Torque of up to 4 N m, in both directions at 42 rpm, has to pass from a gearmotor to a track wheel that runs on its own bearings, without loading the shaft sideways. From the gearhead's face, the 8 mm shaft is 16 mm long; its 2 mm wide, 12 mm long key is centred at 9 mm and rises to 4.8 mm from the axis. A fixed wall ends at 3 mm. The wheel's web lies from 9 to 14 mm, with a 14 mm centre hole and three rubber bushes of 4 mm bore on a 25 mm circle. Ahead of the web the space is 49 mm in diameter, and another fixed part begins at 15 mm. Some damp may get in. A year's production takes 100.

The bushes in the web already allow for small misalignment, so the driver only needs to hold three pins and grip the key. It is turned from 303 stainless, which machines freely and resists damp, and the keyway is broached.

A 34 × 5 mm flange has three 4 mm holes for pressed pins. Each pin takes 4 / (3 × 0.0125) = 107 N. A 13 mm hub extends through the web's 14 mm hole without touching it and brings the length to 10.5 mm. The key then bears over about 10 mm: 1,000 N on 10 × 0.8 mm is 125 MPa, which steel bears but which would be hard on aluminium.

The keyway reaches 5 mm from the axis and leaves about 1.5 mm of hub. An M3 set screw enters through the flange opposite the keyway, between two pins, and stops the driver creeping along the shaft.

The part in build123d (millimetres):

```python
"""Driver. z = 0 is the flange's face toward the gearhead, 3.5 mm from the gearhead's own face; z points to the wheel.

WEB_TO and DRIVER_FROM count from the wheel's inner end, 8 mm behind the gearhead's face.
"""

import math
from build123d import *

EDGE = 0.5  # lead-in chamfers
WEB_TO = 22
DRIVER_FROM = 11.5
DRIVER_FLANGE = (34, 5)
DRIVER_HUB = 13
DRIVE_PIN = (4, 10)
DRIVE_PIN_R = 12.5
MOTOR_SHAFT = (8, 16)
KEY_W = 2
KEYWAY_TO = 5


def ring_of(radius, count, start=0):
    """Points spaced evenly round the origin."""
    return [(radius * math.cos(a), radius * math.sin(a)) for a in (math.radians(start + 360 * k / count) for k in range(count))]


def half_section(*points):
    """The half section of a round piece, from (diameter, height) corners; a third number chamfers that corner."""
    with BuildSketch() as section:
        Polygon(*[(p[0] / 2, p[1]) for p in points], align=None)
        for d, z, size in (p for p in points if len(p) == 3):
            chamfer(section.vertices().sort_by_distance((d / 2, z, 0))[0], size)
    return Plane.XZ * section.sketch


DRIVE_PINS = ring_of(DRIVE_PIN_R, 3)
DRIVER_L = WEB_TO - DRIVER_FROM
DRIVER = [(DRIVER_HUB, DRIVER_L, EDGE), (DRIVER_HUB, DRIVER_FLANGE[1]), (*DRIVER_FLANGE, EDGE), (DRIVER_FLANGE[0], 0, EDGE)]
DRIVER_SCREW = Location((-DRIVER_FLANGE[0] / 2, 0, DRIVER_FLANGE[1] / 2), (0, -90, 0))

with BuildPart() as driver:
    revolve(half_section(*DRIVER, (MOTOR_SHAFT[0], 0, EDGE), (MOTOR_SHAFT[0], DRIVER_L)), Axis.Z)
    Box(KEYWAY_TO, KEY_W, DRIVER_L, align=(Align.MIN, Align.CENTER, Align.MIN), mode=Mode.SUBTRACT)
    with Locations(*DRIVE_PINS):
        Hole(DRIVE_PIN[0] / 2)
    with Locations(DRIVER_SCREW):
        Hole(3 / 2, DRIVER_FLANGE[0] / 2)

result = driver.part
```
